Each rotor of a drone spins on a hollow, non-turning spindle that tilts about a fixed Ø12 mast by up to 10° about x and y at once. 400 are needed a year. The datum is the tilt centre, with z toward the rotor.

- Two 30 × 42 × 7 ball bearings sit at z 8 to 15 and 15.9 to 22.9, with a shim between. A nut above, M30 × 0.75, preloads them with 300 N and ends by z 25.5.
- Inside, a cardan ring 31.2 (x) × 27.5 (y) × 7.5 high rocks about y relative to the spindle. It does so on Ø4 pins in flanged bushes, Ø5.5 × 4.25, whose flanges are 0.75 thick.
- Screws with Ø4 heads must reach the cardan along x from outside.
- A ring with a Ø42 bore seats at z −4 and takes four M2.5 screws on radius 24.7, the first 22.5° from x. Room below it is Ø88, down to z −6.5.
- Loads: 57 N of thrust and 6 N m of tilting moment.

The bore is settled by the mast. With 10° about both axes the tilt is 14.1°, so at the top the mast's side reaches 25.5 × tan 14.1° + 6.2 = 12.6 from the axis. A Ø26.4 bore clears it by 0.6. The bearings fix the outside at Ø29.99, leaving a 1.8 mm wall. The 6 N m bends that tube at only about 6 MPa.

Below the bearings it widens to a Ø41.96 skirt that centres the ring, and a Ø57 flange that takes countersunk screws. The skirt is milled out to 33 × 29.1 up to z 6.6. The cardan ring's corner rises to 6.4 at full rock, so it just clears. Over the pocket's ends this leaves a web only 0.9 to 1.4 thick under the bearings, which is the weak spot and needs a load test.

Bush holes run along y, and Ø4.4 ways along x let the screws in. A Ø29 groove gives the thread a run-out.

I turn it from 7075, then mill the pocket and drill the cross holes in a jig.

The model, in CadQuery:

```python
"""Spindle."""

import cadquery as cq

CLEAR = {2: 2.4, 2.5: 2.9, 3: 3.4, 4: 4.5}
SUNK_HEAD = 2.24  # ISO 10642 head, in diameters
PRESS = 0.02
LEAD = 0.3  # lead-in chamfers
BUSH_D = 5.5
PIN_WAY = 4.4  # lets the trunnion screws and their key pass
BEARING_OD = 42
BEARING_W = 7
BEARING_Z = (8, 16)
PRELOAD = 0.1  # the shim is so much thinner than the gap that the rotor keeps between the outer rings, and the nut draws the inner rings together
SPINDLE_BORE, SPINDLE_TOP, JOURNAL_D, ABUTMENT_D = 26.4, 25.5, 29.99, 33
SKIRT_D, SKIRT_TOP, FLANGE_D, FLANGE_Z = 41.96, 7.5, 57, -4
ROOM_L, ROOM_W, ROOM_R, ROOM_TOP = 33, 29.1, 9.5, 6.6
SHIM_TOP = BEARING_Z[1] - PRELOAD
RING_NUT_Z = SHIM_TOP + BEARING_W
RELIEF_D, RELIEF_W = 29, 1.1
FLANGE_SCREW_R = 24.7
FLANGE_SCREW_AT = 22.5
RING_H = 13

SPINDLE_OUTSIDE = [(FLANGE_D / 2, -RING_H / 2), (FLANGE_D / 2, FLANGE_Z), (SKIRT_D / 2, FLANGE_Z), (SKIRT_D / 2, SKIRT_TOP - 0.5), (SKIRT_D / 2 - 0.5, SKIRT_TOP), (ABUTMENT_D / 2, SKIRT_TOP),
                   (ABUTMENT_D / 2, BEARING_Z[0]), (JOURNAL_D / 2, BEARING_Z[0]), (JOURNAL_D / 2, SPINDLE_TOP - LEAD), (JOURNAL_D / 2 - LEAD, SPINDLE_TOP)]

spindle = (
    cq.Workplane("XZ")
    .polyline([(SPINDLE_BORE / 2, -RING_H / 2), *SPINDLE_OUTSIDE, (SPINDLE_BORE / 2 + LEAD, SPINDLE_TOP), (SPINDLE_BORE / 2, SPINDLE_TOP - LEAD)])
    .close()
    .revolve(360, (0, 0, 0), (0, 1, 0))
)

# relief of the nut's thread
relief = (
    cq.Workplane("XY")
    .workplane(offset=RING_NUT_Z - PRELOAD)
    .circle(BEARING_OD / 2)
    .circle(RELIEF_D / 2)
    .extrude(-RELIEF_W)
)

# room for the cardan ring
room = (
    cq.Workplane("XY")
    .workplane(offset=ROOM_TOP - 2 * RING_H)
    .box(ROOM_L, ROOM_W, 2 * RING_H, centered=(True, True, False))
    .edges("|Z")
    .fillet(ROOM_R)
)

pin_way = cq.Workplane("YZ").circle(PIN_WAY / 2).extrude(FLANGE_D / 2, both=True)
bush_seats = cq.Workplane("XZ").circle((BUSH_D - PRESS) / 2).extrude(FLANGE_D / 2, both=True)

spindle = spindle.cut(relief).cut(room).cut(pin_way).cut(bush_seats)

# flange screws, sunk from below, where angles run the other way
underside = cq.Workplane(cq.Plane(origin=(0, 0, -RING_H / 2), xDir=(1, 0, 0), normal=(0, 0, -1)))
spindle = (
    spindle.copyWorkplane(underside)
    .polarArray(FLANGE_SCREW_R, -FLANGE_SCREW_AT, 360, 4)
    .cskHole(CLEAR[2.5], SUNK_HEAD * 2.5, 90)
)

result = spindle
```
